- An electrode buried in cast resin round a Ø14 rod at 13.9 kV. It shields the edge of an earthed wall hole and feeds a voltage indicator.
- Datum: the wall's outer face, positive inward; the wall is up to 6 mm thick.
- Wanted: 10 to 25 pF to the rod (resin permittivity 4) and under 3 kV/mm.
- The resin outside is Ø48.5 from −40 to −30, and Ø51 at 8 narrowing to Ø49 at 18. Leave at least 3 mm of it.
- Three guides at radius 20.2, from −35.7 to −32.7, centre the outer end.
- A Ø2.5 wire lies along the outside and must be joined to it, its axis at radius 19.2, from −17.5 to −8.5.
- Resin enters under pressure, cures at 140 °C and shrinks more than metal.
- Yearly need: 20,000.

A solid tube would part the resin in two, and the inner part would pull away from it on cooling. So this is a lattice: soft brass strip, 0.4 mm thick, punched with 116 staggered Ø6 holes. The webs of about 1 mm yield with the resin, which runs through and joins up.

The strip is rolled to Ø36 and seam welded. Worked as for a closed tube, the 10.6 mm gap to the rod gives 2.15 kV/mm at the rod and about 12.5 pF. The length of 52 mm, from −36 to 16, passes both faces of the wall.

Cut edges at the ends would concentrate the field most, so both ends roll outward through 270° into Ø2.5 beads. The outer bead, at radius 20.1, also runs in the guides with 0.1 mm of play. One strip along the side, about 4 mm wide, has no holes and takes the seam and the soldered wire.

The model, in build123d:

```python
"""Screen, with its middle at the origin: Z = 0 here lies at -10 from the wall's outer face, and Z points inward.

With unrolled: the plain tube, that much longer at each end in place of its bead.
"""

from build123d import *

SCREEN_D = 36
SCREEN_L = 52
SCREEN_T = 0.4
MESH_D, MESH_PITCH, MESH_ROWS, MESH_COLUMNS = 6, 6, 8, 29
LAND_ANGLE = 32  # between the first and the last column, for the seam and the lead
BEAD_D, BEAD_ANGLE = 2.5, 270  # both ends are rolled outward, so cut edge and hollow lie out of the field
BEAD_X, BEAD_Z = SCREEN_D / 2 - SCREEN_T + BEAD_D / 2, (SCREEN_L - BEAD_D) / 2
MESH = [  # angle and height of each hole
    (LAND_ANGLE / 2 + column * (360 - LAND_ANGLE) / (MESH_COLUMNS - 1), (row - (MESH_ROWS - 1) / 2) * MESH_PITCH)
    for row in range(MESH_ROWS) for column in range(row % 2, MESH_COLUMNS, 2)]
unrolled = 0

with BuildPart() as screen:
    with BuildSketch(Plane.XZ):
        with Locations((SCREEN_D / 2, 0)):
            Rectangle(SCREEN_T, BEAD_Z + unrolled, align=(Align.MAX, Align.MIN))
        if not unrolled:
            with BuildLine():
                outer, inner = (CenterArc((BEAD_X, BEAD_Z), BEAD_D / 2, 180, -BEAD_ANGLE),
                                CenterArc((BEAD_X, BEAD_Z), BEAD_D / 2 - SCREEN_T, 180, -BEAD_ANGLE))
                Line(outer @ 0, inner @ 0)
                Line(outer @ 1, inner @ 1)
            make_face()
        mirror(about=Plane.XZ)
    revolve(axis=Axis.Z)
    with BuildSketch(*[Rot(0, 0, angle) * Pos(SCREEN_D / 2 + SCREEN_T, 0, z) * Rot(0, 90, 0) for angle, z in MESH]):
        Circle(MESH_D / 2)
    extrude(amount=-3 * SCREEN_T, mode=Mode.SUBTRACT)

result = screen.part
```
